Our twelve-speed drill drives its spindle through a middle pulley, which takes one belt from the motor and passes on another. It turns at 605 to 2,573 rpm.

Heights are from the top of the arm that carries it. Four grooves are centred at 6.75, 18.25, 29.75 and 41.25 mm, with pitch diameters of 37, 44, 66 and 74 mm. The V-belts are 8 mm wide and 5 mm high, with 40 degree flanks and the pitch line 2 mm below their top. Users move them by hand.

The fixed shaft has a 19 mm collar up to 21 mm. Above it sit a 6902 bearing (28 x 7) from 21 to 28, and a 6202 (35 x 11) from 28 to 39. The 6202 must locate the pulley endways. The lid is at 68 mm.

Each belt pulls up to about 420 N; the pulley passes on 5.2 N m. We have no die-casting plant. 5,000 a year.

I cast the stepped blank in A356 and turn it. The steps differ by 37 mm in diameter, so cutting them from solid bar would waste much of it, and die casting is not available.

- **Grooves:** 7 mm deep, 2 mm more than the belt, so it wedges on its flanks and never bottoms. They are cut at 34 degrees, because a 40 degree belt narrows as it bends round small steps.
- **Bore:** 21 mm at the bottom, 1 mm clear of the shaft's collar. Under the smallest groove 3 mm of wall is left; 5.2 N m twists it with only 2.1 MPa.
- **Bearing seats:** 27.98 and 34.98 mm. The outer rings turn with the pulley, so they must be tight or they would creep. Both seats are bored in one chucking, to keep them in line.
- **Location:** the 6202 sits between a ledge and a circlip. The 6902 is pressed in flush with that ledge, which leaves 0.5 mm free beneath it, so the two bearings do not fight endways. Pressed down to the floor it would fight the 6202, as its tight ring does not slide back by itself.

The model, in build123d:

```python
"""Idler pulley. The solid's heights are from its underside, which is 1 mm above the top of the arm; PULLEY_Z, IDLER_BEARING_Z and IDLER_STEADY_Z are from the floor."""

import math
from build123d import *

ALLOY_NIP = 0.02
CLIP_GROOVE_W = 1.1
BEARINGS = {6201: (12, 32, 10, 18.4), 6202: (15, 35, 11, 21.4), 6203: (17, 40, 12, 24.4), 6205: (25, 52, 15, 33.6), 6902: (15, 28, 7, 19.2)}
BORE_CLIPS = {35: (37, 1.5, 5.4, 3.4, 6.8), 40: (42.5, 1.75, 5.8, 3.9, 7)}
PULLEY_Z, STEP = 1428, 11.5
PULLEY_H = 4 * STEP
IDLER_STEPS = (37, 44, 66, 74)  # twelve speeds from 211 to 2573 rpm, 11 to 35% apart
BELT_W = 8
BELT_PITCH = 2
BELT_ANGLE = 40
GROOVE_DEPTH, GROOVE_ANGLES, SMALL_STEP = 7, (34, 38), 80  # a bent belt's flanks close, the more so on the small steps
IDLER_BORE = 21
IDLER_BEARING_Z = 1455
IDLER_STEADY_Z, IDLER_FLOAT = IDLER_BEARING_Z - BEARINGS[6902][2], 0.5  # a 6202 locates the pulley; a slim 6902 steadies it, and reaches down into the second step


def tan(degrees):
    return math.tan(math.radians(degrees))


def outline(points, plane=Plane.XZ):
    """A closed outline through (u, v) or (u, v, corner radius); on XZ it is a half section to revolve."""
    with BuildSketch() as sketch:
        Polygon(*[p[:2] for p in points], align=None)
        for u, v, radius in (p for p in points if len(p) == 3):
            fillet(sketch.vertices().sort_by_distance((u, v, 0))[0], radius)
    face = sketch.face()
    return plane * (face if face.normal_at().Z > 0 else -face)


def groove_half(pitch_d, depth):
    """Half the width of a step's groove so far under its rim; at the pitch line it is the belt's."""
    return BELT_W / 2 - BELT_PITCH * tan(BELT_ANGLE / 2) + (BELT_PITCH - depth) * tan(GROOVE_ANGLES[pitch_d > SMALL_STEP] / 2)


def pulley_rim(steps):
    """The half section's outside over all steps, from the bottom up."""
    points = []
    for k, pitch_d in enumerate(steps):
        r, z, lip, floor = pitch_d / 2 + BELT_PITCH, (k + 0.5) * STEP, groove_half(pitch_d, 0), groove_half(pitch_d, GROOVE_DEPTH)
        points += [(r, z - STEP / 2), (r, z - lip), (r - GROOVE_DEPTH, z - floor), (r - GROOVE_DEPTH, z + floor), (r, z + lip), (r, z + STEP / 2)]
    return points


def clip_groove(r, floor, z, width=CLIP_GROOVE_W):
    """The points of a circlip's groove, from z upward."""
    return [(r, z), (floor, z), (floor, z + width), (r, z + width)]


seat, bore, (groove, t, *_) = IDLER_BEARING_Z - PULLEY_Z, (BEARINGS[6202][1] - ALLOY_NIP) / 2, BORE_CLIPS[35]
clip = clip_groove(bore, groove / 2, seat + BEARINGS[6202][2], t + 0.1)
small, floor = (BEARINGS[6902][1] - ALLOY_NIP) / 2, IDLER_STEADY_Z - IDLER_FLOAT - PULLEY_Z
with BuildPart() as pulley:
    revolve(outline([(IDLER_BORE / 2, 0), *pulley_rim(IDLER_STEPS), (bore + 0.5, PULLEY_H), (bore, PULLEY_H - 0.5), *clip[::-1], (bore, seat), (small + 0.5, seat),
                     (small, seat - 0.5), (small, floor), (IDLER_BORE / 2, floor)]))

result = pulley.part
```
